This piece reaches down inside a tray's rim and presses the tray's floor on a gripper's lower jaw. It is screwed to the upright face of a slide table, 36 mm wide, by four M4 screws 24 mm apart across; with the table at its lower end they lie 43 and 59 mm above the jaw. The table's face stands 1 mm inside the rim. The rims at the tray's two sides are 283 mm apart, and a strip 39 mm deep from the table's face is free. Two rubber pads, 50 × 20 × 6 mm, go under the piece, as far apart as practical. The slide presses with 140 N, at most 200 N. 600 a year, in a kitchen.

An angle does the job: an upright on the table and a shelf over the tray's floor. Sheet 3 mm thick, laser cut and bent once, gives both without a weld. Aluminium is light on the moving table and needs no paint near food.

The shelf is 250 mm wide, which leaves 16.5 mm to each side rim and puts the pads near its ends. It is 32 mm deep: the bend's rounding takes the first 7 mm, and the pad lies beyond it.

The upright is 59 mm high, with its holes 37 and 53 mm above the underside, so that the 6 mm pads just reach the jaw. It narrows from the full width at 20 mm height to 44 mm at the top, where only the table needs it.

The pads push about 19.5 mm in front of the upright: 200 N × 19.5 mm = 3.9 N m. Even if only 35 mm of width carried it, the stress would be 74 MPa, well below yield.

The model, in build123d:

```python
"""Clamp bar."""

import math
from dataclasses import dataclass
from build123d import *

CLEARANCE = {3: 3.4, 4: 4.5, 5: 5.5, 8: 9, 10: 11}


def grid_of(xs, ys):
    return tuple((x, y) for x in xs for y in ys)


JAW_LEVEL = 72
MOUTH = 35  # for trays to 30 high
SLIDE_STROKE = (3 - MOUTH, 3)
TABLE_POINTS = grid_of((10, 26), (-12, 12))
CLAMP_T, CLAMP_SIZE, CLAMP_TAPER = 3, (250, 32, 59), (44, 20)  # the upright's width at its top, and the height from which it narrows
PAD_T = 6
CLAMP_LEVEL = JAW_LEVEL - SLIDE_STROKE[1] - PAD_T


def outline(lobes, inset=0, hollow=0):
    """A closed wire round circles (x, y, r), listed anticlockwise. Its flanks are straight, or hollow with that radius."""
    if len(lobes) == 1:
        return Wire.make_circle(lobes[0][2] - inset)
    flanks = []
    for a, b in zip(lobes, (*lobes[1:], lobes[0])):
        start, end, ra, rb = Vector(a[:2]), Vector(b[:2]), a[2] - inset, b[2] - inset
        span, along = (end - start).length, (end - start).normalized()
        out = Vector(along.Y, -along.X)
        if hollow:
            t = ((a[2] + hollow) ** 2 - (b[2] + hollow) ** 2 + span**2) / (2 * span)
            centre = start + along * t + out * math.sqrt((a[2] + hollow) ** 2 - t * t)
            p, q = start + (centre - start).normalized() * ra, end + (centre - end).normalized() * rb
            flanks.append(Edge.make_three_point_arc(p, centre - out * (hollow + inset), q))
        else:
            normal = along * ((ra - rb) / span) + out * math.sqrt(1 - ((ra - rb) / span) ** 2)
            flanks.append(Edge.make_line(start + normal * ra, end + normal * rb))
    return Wire([e for a, b in zip(flanks, (*flanks[1:], flanks[0])) for e in (a, Edge.make_tangent_arc(a @ 1, a % 1, b @ 0))])


def polygon(corners):
    """A face through corners (x, y), or (x, y, radius) where one is rounded."""
    face = Face(Wire.make_polygon([c[:2] for c in corners]))
    for x, y, radius in (c for c in corners if len(c) == 3):
        face = face.fillet_2d(radius, [face.vertices().sort_by_distance((x, y, 0))[0]])
    return face if face.normal_at().Z > 0 else -face


def both_sides(half):
    """The corners of an outline that is symmetric about x = 0."""
    return [*half, *((-x, *rest) for x, *rest in half[::-1])]


def rod(d, z0, z1, at=(0, 0), place=Plane.XY):
    return place * Solid.make_cylinder(d / 2, abs(z1 - z0), Plane((*at, min(z0, z1))))


def corners_of(x, y, radius):
    """The lobes of a rectangle with round corners."""
    return tuple((u, v, radius) for u, v in ((x[1] - radius, y[0] + radius), (x[1] - radius, y[1] - radius),
                                             (x[0] + radius, y[1] - radius), (x[0] + radius, y[0] + radius)))


def prism(lobes, z0, z1, inset=0, hollow=0, place=Plane.XY):
    return place * Solid.extrude(Face(Pos(0, 0, z0) * outline(lobes, inset, hollow)), (0, 0, z1 - z0))


def remove(*solids):
    add(list(solids), mode=Mode.SUBTRACT)


@dataclass(frozen=True)
class Angle:
    """Sheet with one square bend: a shelf along +Y on z = 0, and a flange up +Z on y = 0."""

    t: float
    size: tuple  # width, reach, flange
    corner: float
    flange_holes: tuple = ((), 0)  # points (x, z), diameter
    shelf_holes: tuple = ((), 0)
    taper: tuple = ()  # of the flange: width at its top, height from which it narrows
    window: tuple = ()  # in the shelf: x, y, corner radius

    @property
    def radius(self):
        return self.t if self.t < 3 else 1.25 * self.t

    @property
    def flange_side(self):
        """The corners (x, z, radius) on one side of the flange, from the bend up."""
        half, top = self.size[0] / 2, self.size[2]
        return [(half, self.taper[1], 5), (self.taper[0] / 2, top, 5)] if self.taper else [(half, top, 2)]


CLAMP_BAR = Angle(CLAMP_T, CLAMP_SIZE, 5, (tuple((y, CLAMP_LEVEL - x) for x, y in TABLE_POINTS), CLEARANCE[4]), taper=CLAMP_TAPER)
angle = CLAMP_BAR

t, r, (width, reach, _) = angle.t, angle.radius, angle.size
foot = r + 2 * t
with BuildPart() as piece:
    extrude(Plane.YZ * polygon([(0, 0, r + t), (reach, 0), (reach, t), (t, t, r), (t, foot), (0, foot)]), width / 2, both=True)
    fillet(piece.edges().filter_by(Axis.Z).group_by(Axis.Y)[-1], angle.corner)
    extrude(Plane.XZ * polygon(both_sides([(width / 2, foot), *angle.flange_side])), t, dir=(0, 1, 0))
    if angle.window:
        remove(prism(corners_of(*angle.window), 0, t))
    remove(*(rod(angle.flange_holes[1], 0, -t, p, Plane.XZ) for p in angle.flange_holes[0]),
           *(rod(angle.shelf_holes[1], 0, t, p) for p in angle.shelf_holes[0]))

result = piece.part
```
